The suspension arm of a small drive unit is made of two parallel steel plates. Near their rear pivots they need a cross-member, so that they swing as one and share the lifting load.

Requirements:
- The plates are 9.53 mm thick, with inner faces 104 mm apart. Each has a Ø10 hole for this part, on a common axis.
- The part is joined to the plates for good, and sets their distance.
- When the drive pulls sideways it racks the arm. A web between the plates' front ends shares the twist; this part's share is estimated at 25 N·m.
- A sensor housing and a spring pass on either side, about 10 mm from the axis at the closest.
- Nothing may stand out of the plates' outer faces.
- Indoor use, 300 a year.

Twist is the load, so a round bar suits best, and the free space allows about Ø20. I take Ø18 bright bar in S355, which welds well. In the body, 25 N·m gives 16T/πd³ = 22 MPa.

A spigot of Ø9.9 is turned on each end to enter the plates' holes. The shoulders between them are 103.9 mm apart and set the plates' distance, so the welding jig presses the plates against them. Round spigots leave the plates free to turn, so the jig must also hold their pivot holes in line. The spigots are the bar's weakest section: 131 MPa in shear at the same twist, against about 205 MPa at yield. Since the load is an estimate, the arm's twist should be tested.

Each spigot ends 1 mm inside the plate's outer face. That leaves a shallow recess for the weld, which then needn't stand proud. But the weld must fill it: over a depth h of 1 mm in the Ø10 hole, the twist gives 2T/πd²h = 159 MPa in shear, more than in the spigots. The twist test must therefore judge this weld too. If it fails there, ending each spigot 1 mm shorter halves that stress. A 0.5 mm chamfer leads each end into its hole. The bar is zinc-plated with the finished arm.

CAD program (CadQuery, mm):

```python
"""Tail bar."""

import cadquery as cq

T_LINK = 9.53
LEAD = 0.5  # lead-in chamfer
ARM_OUT = 61.5
ARM_IN = ARM_OUT - T_LINK
BAR_D = 18
BAR_SPIGOT_D = 10

d, end = BAR_SPIGOT_D - 0.1, ARM_OUT - 1
spigots = cq.Workplane("XY").cylinder(2 * end, d / 2).faces("|Z").edges().chamfer(LEAD)
bar = cq.Workplane("XY").cylinder(2 * ARM_IN, BAR_D / 2).union(spigots)

result = bar
```
